An optical encoder reads a glass disc that turns with a motor's shaft at up to 5000 rpm. This part joins the two. Measure from the rear face of the shaft's bearing, z = 0, away from the motor.

- Shaft: a 7.995 mm stub to z = 5.5 with an M3 thread in its end. The screw's head is 5.5 mm across.
- Bearing: only its inner ring, 10 to 15.1 mm across, may be touched.
- Disc: glass, 26 mm outside, 10.3 bore, 1 thick, front face at z = 7.8. Its track, at radius 10.9, must be free to shift while it is centred, and must run flat within 0.02 mm. Light passes through it from the front.
- A fixed lamp holder reaches in to radius 7.5, up to z = 7.1.
- The screw must not press on the glass.
- 100,000 a year are needed.

Flatness and centring decide this part. It is turned from 6061-T6 bar, with bore, nose and disc seat cut in one chucking so that they run true to each other.

The bore is 8 mm and 6 mm deep. That leaves 0.5 mm beyond the stub, so the screw pulls the 13 mm nose against the bearing's inner ring and not the stub against the floor.

The disc lies on a flange 14 mm across and 1.5 mm thick. The flange clears the lamp holder by 0.5 mm and stays well inside the track. A 10 mm spigot leaves 0.15 mm all round in the disc's bore, so the disc can be shifted until its track runs true, and then glued.

The spigot ends at z = 9, 0.2 mm beyond the glass. The screw's head is narrower than the spigot, so it bears on metal only and stays over 2 mm inside the edge of the disc's bore. Under the head are 3 mm of aluminium with a 3.4 mm hole.

The model, in CadQuery:

```python
"""Encoder hub."""

import cadquery as cq

M3_CLEAR = 3.4
SHOULDER_D = 13
STUB_D = 8
HUB_FLANGE_D, HUB_FLANGE_T, HUB_SEAT, HUB_SPIGOT_D, HUB_L, HUB_BORE_L = 14, 1.5, 7.8, 10, 9, 6


def lathe_section(points):
    """A half section of (radius, z) points, to revolve about z."""
    return cq.Workplane("XZ").polyline(points).close()


def hub_outline():
    nose, flange, spigot, edge = SHOULDER_D / 2, HUB_FLANGE_D / 2, HUB_SPIGOT_D / 2, 0.3
    return [(nose, 0), (nose, HUB_SEAT - HUB_FLANGE_T), (flange, HUB_SEAT - HUB_FLANGE_T), (flange, HUB_SEAT), (spigot, HUB_SEAT), (spigot, HUB_L - edge), (spigot - edge, HUB_L)]


bore = [(M3_CLEAR / 2, HUB_L), (M3_CLEAR / 2, HUB_BORE_L), (STUB_D / 2, HUB_BORE_L), (STUB_D / 2, 0.3), (STUB_D / 2 + 0.3, 0)]
hub = lathe_section(hub_outline() + bore).revolve(360, (0, 0, 0), (0, 1, 0))

result = hub
```
